- Connects a lift rod to an adjustable seat that carries a wafer plate, in high vacuum.
- Datum: the rod's top end, on its axis. X and Y are seen from below; Z is up.
- Rod: 10 mm, with a flat 4.2 from the axis, from Z -1.5 to -27, facing 192°. The arm must not turn on it.
- Seat: lies at Z -8, over X -22 to 34 and Y 7 to 114.5, and is 12 thick. M3 screws come down at (0.5, 11.3) and (15.5, 11.3), and an M4 at (-10.5, 96); all three are vented along their axes. Jack screws press at (-6.5, 11.3), (29.5, 11.3) and (-15.5, 107).
- The seat's end face at Y = 7 has a blind M3 thread at X 24, Z -2; its screw is vented too. The seat must be drawn square against the arm there.
- The wafer passes at Z 6.5; stay below it.
- Load: 0.8 N m. No trapped air.
- 300 a year.

One 6061 block, milled from above, below and two sides, gives the rod's hole and the seat's bed in true relation. A welded bracket would need machining afterwards anyway, and its seams could trap gas.

The rod goes 38 mm deep, nearly four diameters, which keeps the arm square. Two M4 set screws press on its flat, 4.5 and 23 mm below the end. The wall there is only about 4.6 mm thick, enough for their threads. A 3 mm hole above the rod lets the air out.

Under the seat the arm is 30 mm thick, so it adds almost nothing to the droop. Beside the rod it rises to 42 mm, level with the seat's top and 2.5 below the wafer. A rib 6.5 mm thick runs on from there along the seat's end. A screw through it draws the seat against the rib, and that face sets the plate's direction.

CAD program (build123d, mm):

```python
"""Arm. Its origin lies in its underside, on the rod's axis; the top is at -ARM_H."""

import math
from build123d import *

ROD_D = 10
EDGE = 0.5
PITCH = {2: 0.4, 2.5: 0.45, 3: 0.5, 4: 0.7, 5: 0.8, 6: 1}  # ISO 261 coarse
CLEAR = {2.5: 2.9, 3: 3.4, 4: 4.5, 5: 5.5}  # ISO 273 medium
POINT = 0.3  # height of a drill's point, in diameters
CLAMP_ANGLE = 192
ROD_TIP_AT = -106
ARM_AT = -68
ARM_T = 30
SEAT_T = 12
ARM_EDGE = 0.4
TIP_Y, BACK_X, SIDE_X, NECK_X, HEEL_Y, FOOT_Y = 114.5, -22, 34, -11.3, -7.5, 7
TIP, SHOULDER, WAIST, KNEE = (-10, TIP_Y), (SIDE_X, 30.5), (NECK_X, 19.5), (BACK_X, 49.5)
CLAMP_ATS = (-83, -101.5)
CLAMP_MOUTH_D = 4.8
ARM_FILLET = 8.5
CLAMP_FACE = -NECK_X * math.cos(math.radians(CLAMP_ANGLE - 180)) - FOOT_Y * math.sin(math.radians(CLAMP_ANGLE - 180))
HEEL_X = NECK_X + (FOOT_Y - HEEL_Y) * math.tan(math.radians(CLAMP_ANGLE - 180))
ARM_CORNERS = [(HEEL_X, HEEL_Y), (SIDE_X - 2.5, HEEL_Y), (SIDE_X, HEEL_Y + 2.5), SHOULDER, TIP, (BACK_X, TIP_Y), KNEE, (*WAIST, ARM_FILLET), (NECK_X, FOOT_Y)]
RIB_Y, BOSS_X, LEDGE_DEPTH, LEDGE_R, ARM_VENT_D = 0.5, 14, 10, 3.5, 3
RIB_SCREW_X = 24
FOOT_SCREW_Y = 11.3
FOOT_SCREWS, FOOT_JACKS = [[(x, FOOT_SCREW_Y) for x in xs] for xs in ((0.5, 15.5), (-6.5, 29.5))]  # two pull screws between two push screws
PULL_SCREW = (-10.5, 96)


def radial(angle, r, z):
    """A place at that angle and distance r from the rod's axis, with Z pointing outward."""
    return Rot(0, 0, angle) * Pos(r, 0, z) * Rot(0, 90, 0)


def front(x, y, z=0):
    """A place on a face that looks toward -Z, where the arm's top lies, with Z pointing outward."""
    return Pos(x, y, z) * Rot(180, 0, 0)


def below(x, y, z):
    """A place on a face that looks toward -Y, with Z pointing outward."""
    return Pos(x, y, z) * Rot(90, 0, 0)


def section(outside, inside=None):
    """The half section of a turned piece as (diameter, z), with its chamfers cut."""
    corners = outside + (inside or [(0, outside[0][1]), (0, outside[-1][1])])[::-1]
    points = []
    for before, (d, z, *chamfer), after in zip(corners[-1:] + corners, corners, corners[1:] + corners[:1]):
        for other in (before, after) if chamfer else ():
            share = chamfer[0] / math.hypot((other[0] - d) / 2, other[1] - z)
            points.append((d + (other[0] - d) * share, z + (other[1] - z) * share))
        points += [] if chamfer else [(d, z)]
    return points


def half(outside, inside=None):
    """That section as a face, ready to be revolved about Z."""
    return Face(Wire.make_polygon([(d / 2, 0, z) for d, z in section(outside, inside)]))


def outline(corners):
    """A flat face through corners (x, y) or (x, y, radius)."""
    face = Face(Wire.make_polygon([c[:2] for c in corners]))
    for x, y, *radius in corners:
        if radius:
            face = face.fillet_2d(radius[0], [face.vertices().sort_by_distance((x, y, 0))[0]])
    return face if face.normal_at().Z > 0 else -face


def drill_depth(d, thread_l):
    """How deep the tap drill's full diameter goes under a blind thread."""
    return thread_l + 1.6 * PITCH[d]


def drilled(d, depth):
    """The room of a drilled hole with its point, going down from z = 0."""
    return Solid.revolve(Face(Wire.make_polygon([(0, 0, 0), (d / 2, 0, 0), (d / 2, 0, -depth), (0, 0, -depth - POINT * d)])), 360, Axis.Z)


def tapped(d, thread_l):
    """The room of a blind tapped hole, going down from z = 0."""
    return drilled(d - PITCH[d], drill_depth(d, thread_l)).fuse(Solid.make_cylinder(d / 2, thread_l, Plane.XY.offset(-thread_l)))


DOWN = (Align.CENTER, Align.CENTER, Align.MAX)
CUT = Mode.SUBTRACT
ARM_H = ARM_T + SEAT_T
ROD_BORE_L, FOOT_THREAD_L, PULL_THREAD_L = ARM_AT - ROD_TIP_AT, 9, 10
LEDGE = [(BOSS_X, HEEL_Y - 10), (SIDE_X + 10, HEEL_Y - 10), (SIDE_X + 10, RIB_Y), (BOSS_X, RIB_Y, LEDGE_R)]

with BuildPart() as arm:
    extrude(outline(ARM_CORNERS), ARM_H, dir=(0, 0, -1))
    chamfer(arm.faces().sort_by(Axis.Z)[-1].edges(), ARM_EDGE)
    with Locations((0, FOOT_Y, -ARM_T)):
        Box(4 * SIDE_X, TIP_Y, SEAT_T, align=(Align.CENTER, Align.MIN, Align.MAX), mode=CUT)
    extrude(outline(LEDGE).moved(Pos(0, 0, -ARM_H)), LEDGE_DEPTH, dir=(0, 0, 1), mode=CUT)
    revolve(half([(ROD_D, -ROD_BORE_L), (ROD_D, -EDGE), (ROD_D + 2 * EDGE, 0)]), Axis.Z, mode=CUT)
    Cylinder(ARM_VENT_D / 2, ARM_H, align=DOWN, mode=CUT)
    with Locations([radial(CLAMP_ANGLE, CLAMP_FACE, at - ARM_AT) for at in CLAMP_ATS]):
        CounterSinkHole(4 / 2, CLAMP_MOUTH_D / 2, CLAMP_FACE, 90)
    with Locations([front(x, y, -ARM_T) for x, y in FOOT_SCREWS]):
        add(tapped(3, FOOT_THREAD_L), mode=CUT)
    with Locations(front(*PULL_SCREW, -ARM_T)):
        add(tapped(4, PULL_THREAD_L), mode=CUT)
    with Locations(below(RIB_SCREW_X, RIB_Y, -ARM_T - SEAT_T / 2)):
        Cylinder(CLEAR[3] / 2, FOOT_Y - RIB_Y, align=DOWN, mode=CUT)

result = arm.part
```
